Close the underside of a servo and hold its lead, in a body that passes a 41.2 x 20.5 mm opening. Heights are measured down from the joint with the case, whose rim is 40.2 x 19.5 mm outside and 38.2 x 17.5 mm inside. A 30 x 15.2 mm circuit board lies with its lower face 2.2 mm below the joint and needs about 2 mm free under it; four ribs of the case, 1 mm thick, guide its long edges at 0.5 and 12.6 mm from mid-length, and a 17 mm motor stands 9.7 mm the other way. The lead leaves at the middle of the end nearer the ribs, 1.5 mm below the joint, in a soft neck 5.9 mm wide, 3.3 mm high and 1.5 mm long, between a flange inside and a collar outside. Four 2 mm screws, with heads 3.4 mm across and 1.2 mm high, pass up at ±17.8 and ±7.5 mm from the centre, into posts that fill the case's corners to 2.15 mm round each screw. The servo may be knocked or stood on its base. 30,000 are needed a year.

A shallow tray, 5.5 mm deep with a 1.2 mm floor, leaves 2.1 mm under the board. It is moulded in PA6-GF30, which takes the pressure of the screw heads.

The heads sit in open corner notches, 1.4 mm up, so they stay 0.2 mm inside the base and the servo stands flat. The lowest 3.2 mm of the walls lean in by 0.7 mm.

Lips 0.8 mm high enter the case with 0.06 mm of play and locate the cover. They are broken where the motor and the board's ribs stand.

The lead's notch is 5.6 x 3 mm, 0.3 mm less than the neck each way, so closing the cover grips the ribbon. It opens at the joint, so the neck is laid in and needs no threading.

Ledges round the screw posts end 0.2 mm short of the board. They catch its corners in a knock but never clamp it.

The part in CadQuery (millimetres):

```python
"""Bottom cover. z = 0 is its underside, so the joint with the case lies at z = 5.5; +x is the lead's end."""

import cadquery as cq
from math import copysign, degrees, radians, tan

CASE_L = 40.7
CASE_W = 20
LEAD_IN = 0.3
DRAFT, SHUT_DRAFT = 0.6, 3.5
WALL = 1.2
INSIDE_R = 0.3
POST_BLEND_R = 0.4
LOWER_SEAM = 5.5
LIP_T, LIP_H, LIP_PLAY = 0.85, 0.8, 0.06  # stepped seams
SCREW_X, SCREW_Y, SCREW_SEAT = 17.8, 7.5, 1.4
SCREW_SPOTS = [(sx * SCREW_X, sy * SCREW_Y) for sx in (-1, 1) for sy in (-1, 1)]
TAB_Z = 28.1
HEEL_H, HEEL_IN, BASE_R = 3.2, 0.7, 1
NOTCH_R = 1.9
BASE_ROOM_L, BASE_KNEE, BASE_SCREW_HOLE = 37.4, 3.4, 2.3
BASE_LIP_END, BASE_LIP_GAP, BASE_LIP_ROOT = 15.5, 8.6, 0.1  # its lips leave gaps for the motor and the board's ribs
STAGES = [(0.3, 10, 50, 0.4, 20), (0.3, 12, 48, 0.3, 20), (0.4, 10, 35, 0.25, 25), (0.5, 10, 33, 0.2, 25)]
CENTRES = [m * (small + large) / 2 for m, small, large, shift, angle in STAGES]
OUTPUT_X = CASE_L / 2 - 10.3
CENTRE_X = OUTPUT_X - CENTRES[3]
MOTOR_X = CENTRE_X - CENTRES[0]
BAY_W = 17.5
BAY_POST_R = 2.15
BOARD_Z = 3.3
SEAT_RIB_XS = (0.5, 12.6)
SEAT_RIB_T = 1
LEDGE_R, LEDGE_GAP = 3.7, 0.2  # ledges round the screw posts catch the board's corners in a knock, and never clamp it
LEAD_Z = 4
GRIP_W = 5.6
GRIP_H = 3


def lean(height, angle=DRAFT):
    """How far a drafted wall moves over that height."""
    return height * tan(radians(angle))


BASE_L, BASE_W = (size - 2 * lean(TAB_Z - LOWER_SEAM) for size in (CASE_L, CASE_W))


def drafted(outline, z0, z1, angle=DRAFT):
    """An outline at z0, extruded to z1 with its walls leaning in by the angle."""
    base = cq.Plane(origin=(0, 0, z0), xDir=(1, 0, 0), normal=(0, 0, z1 - z0))
    return cq.Workplane(base).placeSketch(outline).extrude(abs(z1 - z0), taper=angle)


def rounded(length, width, radius, at=((0, 0),)):
    return cq.Sketch().push(list(at)).rect(length, width).reset().vertices().fillet(radius).reset()


def corners(radius):
    """Four patches that reach from outside the case's corners to that radius round each screw."""
    return rounded(4 * radius, 4 * radius, radius, [(x + copysign(radius, x), y + copysign(radius, y)) for x, y in SCREW_SPOTS])


def room_outline(length, width, post_r):
    """The inside of the case in plan, with a screw post in each corner."""
    return (
        cq.Sketch()
        .rect(length, 2 * (SCREW_Y - post_r))
        .rect(2 * (SCREW_X - post_r), width)
        .clean()
        .reset()
        .vertices("not (<X or >X or <Y or >Y)")
        .fillet(post_r)
        .reset()
        .vertices("<X or >X or <Y or >Y")
        .fillet(POST_BLEND_R)
        .reset()
    )


def base_room():
    """The room in the bottom cover, less the ledges for the board."""
    low = BAY_W / 2 - HEEL_IN
    high = low + HEEL_IN * LOWER_SEAM / BASE_KNEE
    heel = (
        cq.Workplane("YZ")
        .polyline([(-low, 0), (low, 0), (high, LOWER_SEAM), (-high, LOWER_SEAM)])
        .close()
        .extrude(CASE_L, both=True)
    )
    return (
        drafted(room_outline(BASE_ROOM_L, BAY_W, BAY_POST_R), LOWER_SEAM, WALL)
        .intersect(heel)
        .cut(drafted(corners(LEDGE_R), WALL, BOARD_Z - LEDGE_GAP))
        .faces("<Z")
        .edges("<X or >X or <Y or >Y")
        .fillet(INSIDE_R)
    )


def cable_notch():
    """The notch in the bottom cover's end wall that takes the strain relief's neck."""
    top, bottom = GRIP_W / 2, GRIP_W / 2 - lean(GRIP_H, SHUT_DRAFT)
    z0, z1 = LEAD_Z - GRIP_H / 2, LEAD_Z + GRIP_H / 2
    return (
        cq.Workplane("YZ", origin=(BASE_ROOM_L / 2 - WALL, 0, 0))
        .polyline([(-bottom, z0), (bottom, z0), (top, z1), (-top, z1)])
        .close()
        .extrude(3 * WALL)
    )


step = lean(LOWER_SEAM - HEEL_H)
cover = (
    drafted(rounded(BASE_L, BASE_W, BASE_R), LOWER_SEAM, HEEL_H)
    .union(drafted(rounded(BASE_L - 2 * step, BASE_W - 2 * step, BASE_R - step), HEEL_H, 0, degrees(HEEL_IN / HEEL_H)))
    .cut(drafted(corners(NOTCH_R), 0, SCREW_SEAT))
    .cut(base_room())
)

# lips that enter the middle case between its screw posts
outer, top = BAY_W / 2 - LIP_PLAY, LOWER_SEAM + LIP_H
inner, root = outer - LIP_T, outer + BASE_LIP_ROOT
gaps = [(MOTOR_X, BASE_LIP_GAP), *[(x, 2 * SEAT_RIB_T) for x in SEAT_RIB_XS]]
ends = [-BASE_LIP_END, *[x + side * width / 2 for x, width in gaps for side in (-1, 1)], BASE_LIP_END]
for x0, x1 in zip(ends[::2], ends[1::2]):
    lip = (
        cq.Workplane("YZ", origin=(x0, 0, 0))
        .polyline([(inner - lean(top - WALL), WALL), (outer, WALL), (root, HEEL_H), (root, LOWER_SEAM), (outer, LOWER_SEAM),
                   (outer, top - LEAD_IN), (outer - LEAD_IN, top), (inner, top)])
        .close()
        .extrude(x1 - x0)
    )
    cover = cover.union(lip).union(lip.mirror("XZ"))

screw_holes = cq.Sketch().push(SCREW_SPOTS).circle(BASE_SCREW_HOLE / 2).reset()
cover = cover.cut(drafted(screw_holes, LOWER_SEAM, SCREW_SEAT)).cut(cable_notch())

result = cover
```
